This is the lower half of a sealed enclosure for a laser scanner on a robot.

Datum: tool axis, top of the plate it stands on; x forward (mm).
- Plate: M6 screws from below at x = −185, 40, 295, y = ±75
- Scanner, under 5 kg: a 120 mm square block centred at (205, 5), seated 12 high. M5 screws from below at x = 155 and 255, y = −45 and 55; 8 mm dowels at (155, −30) and (255, 31) pass into the plate
- Lens neck, 96 across, through the floor at (205, 0)
- Two driver cards on M4 screws along y = −45: x = −162, −78, −62, 22
- 20 mm beam tube through the rear wall at y = 17, 39 high, in a rubber grommet
- Lid joint about 115 high, M5 at x = −218, 90, 326, y = ±92, flat gasket
- Room: x −236 to 345, y ±118
- Fume and dust; 200 a year

The floor carries the scanner and passes its load to the plate; the walls mainly keep dust off the mirrors. It is one sand casting in A356, with no welds to leak. Its sides lean about 1 in 45 outside and 1 in 40 inside, so the open box leaves the sand without loose cores.

It measures 568 × 208 mm at the rim. Walls are 6 mm there. The floor is thicker, 14 mm, because it takes the M6 and M4 threads and lies clamped between scanner and plate. The scanner's seat is milled to 12 mm, parallel to the milled underside, and the dowel holes go right through to locate the block on the plate.

The lens has a 98 mm opening, 1 mm clear all round. Six bosses inside the rim take the lid screws. The rim is milled flat for the gasket. At the rear, a 24 mm hole with a sunk seat takes the grommet.

The model, in CadQuery:

```python
"""Head housing. Its z counts up from the face of the tool flange: the top of the plate lies at z = -299."""

import math
import cadquery as cq

STOCK = 3  # on cast faces that are machined
GASKET_GAP = 0.8
PITCH = {3: 0.5, 4: 0.7, 5: 0.8, 6: 1, 8: 1.25, 10: 1.5, 12: 1.75, 16: 2}
TAP_DRILL = {3: 2.5, 4: 3.3, 5: 4.2, 6: 5, 8: 6.8, 10: 8.5, 12: 10.2, 16: 14}
CLEAR = {3: 3.4, 4: 4.5, 5: 5.5, 6: 6.6, 8: 9, 10: 11, 12: 13.5, 16: 18.5}

CRADLE_T = 15
CRADLE_LOW = -314
HEAD_FLOOR = CRADLE_LOW + CRADLE_T
HEAD_REAR = -230
HEAD_FRONT = 338
HEAD_HALF = 104
HEAD_SEAM = -183
HEAD_WALL = 6
HEAD_FEET = [(x, y) for x in (-185, 40, 295) for y in (-75, 75)]
LID_HOLES = [(x, y) for x in (HEAD_REAR + 12, 90, HEAD_FRONT - 12) for y in (12 - HEAD_HALF, HEAD_HALF - 12)]
BENCH_Z = HEAD_FLOOR + 12
LENS = (205, 0)
LENS_NECK = 96
BEAM_Y = 17
BEAM_Z = -260
BEAM_TUBE_D = 20
BEAM_PORT, BEAM_PORT_X = BEAM_TUBE_D + 4, HEAD_REAR + 4
BLOCK_HOLES, BLOCK_DOWELS = [(x, y) for x in (155, 255) for y in (-45, 55)], [(155, -30), (255, 31)]
CARDS, CARD_HOLE = [(-20, -45), (-120, -45)], 42
POCKET_R = 11


def oblong(length, width, radius, x, y, z):
    """A rectangle with round corners, centred on (x, y, z)."""
    sketch = cq.Sketch().rect(length, width).vertices().fillet(radius).reset()
    return sketch.moved(cq.Location((x, y, z)))


def head_section(inset, z):
    return oblong(
        HEAD_FRONT - HEAD_REAR - 2 * inset,
        2 * (HEAD_HALF - inset),
        max(12 - inset, 4),
        (HEAD_REAR + HEAD_FRONT) / 2,
        0,
        z,
    )


def head_skin(rim, top, bottom):
    """The outside, which leans inward from the cast rim."""
    sections = [head_section((rim - z) / 45, z) for z in (top, bottom)]
    return cq.Workplane("XY").placeSketch(*sections).loft(ruled=True)


def head_room(rim, floor):
    """The inside of one half of the enclosure, open at rim, with a boss for each screw."""
    lean = (rim - floor) / 40
    sections = [
        head_section(HEAD_WALL + k, z)
        for z, k in ((rim, 0), (floor + 3, lean), (floor, lean + 3))
    ]
    room = cq.Workplane("XY").placeSketch(*sections).loft(ruled=True)
    for x, y in LID_HOLES:
        u, v = x + math.copysign(10, x) * (abs(x) > 100), y + math.copysign(10, y)
        boss = (
            cq.Workplane("XY")
            .placeSketch(*[oblong(2 * h, 2 * h, 7, u, v, z) for z, h in ((rim, 17), (floor - 1, 17 + lean))])
            .loft(ruled=True)
        )
        room = room.cut(boss)
    return room


def seat(length, width, x, y):
    """The pocket of a seat on the bench, which runs on into the open room."""
    return (
        cq.Workplane("XY")
        .box(length, width, 5, centered=(True, True, False))
        .edges("|Z")
        .fillet(POCKET_R)
        .translate((x, y, BENCH_Z))
    )


HEAD_RIM = HEAD_SEAM - GASKET_GAP
CARD_HOLES = [(x + a * CARD_HOLE, y) for x, y in CARDS for a in (-1, 1)]
THROUGH = BENCH_Z + 3 - HEAD_FLOOR
LID_THREAD = HEAD_RIM - (HEAD_SEAM - 12)

body = head_skin(HEAD_SEAM + STOCK, HEAD_RIM, HEAD_FLOOR)
casting = body.cut(head_room(HEAD_SEAM + STOCK, BENCH_Z + 2))

# seats of the scanner block and of the driver cards
casting = casting.cut(seat(134, 134, LENS[0], 5)).cut(seat(210, 64, -70, -45))

# underside
casting = (
    casting.copyWorkplane(cq.Workplane("XY", origin=(0, 0, HEAD_FLOOR)))
    # feet
    .pushPoints(HEAD_FEET).circle(6 / 2).cutBlind(THROUGH)
    # way of the lens
    .pushPoints([LENS]).circle((LENS_NECK + 2) / 2).cutBlind(THROUGH)
    # block screws and their heads
    .pushPoints(BLOCK_HOLES).circle(10 / 2).cutBlind(6)
    .pushPoints(BLOCK_HOLES).circle(CLEAR[5] / 2).cutBlind(THROUGH)
    # dowels of the scanner
    .pushPoints(BLOCK_DOWELS).circle(8 / 2).cutBlind(THROUGH)
    # screws of the cards
    .pushPoints(CARD_HOLES).circle(4 / 2).cutBlind(THROUGH)
)

# lid screws
casting = (
    casting.copyWorkplane(cq.Workplane("XY", origin=(0, 0, HEAD_RIM)))
    .pushPoints(LID_HOLES).circle(5 / 2).cutBlind(-LID_THREAD)
    .pushPoints(LID_HOLES).circle(TAP_DRILL[5] / 2).cutBlind(-(LID_THREAD + 2 * PITCH[5]))
)

# way of the beam tube and seat of its grommet
casting = (
    casting.copyWorkplane(cq.Workplane("YZ", origin=(HEAD_REAR, 0, 0)))
    .pushPoints([(BEAM_Y, BEAM_Z)]).circle((BEAM_PORT + 12) / 2).cutBlind(BEAM_PORT_X - HEAD_REAR)
    .pushPoints([(BEAM_Y, BEAM_Z)]).circle(BEAM_PORT / 2).cutBlind(HEAD_WALL + 3)
)

result = casting
```
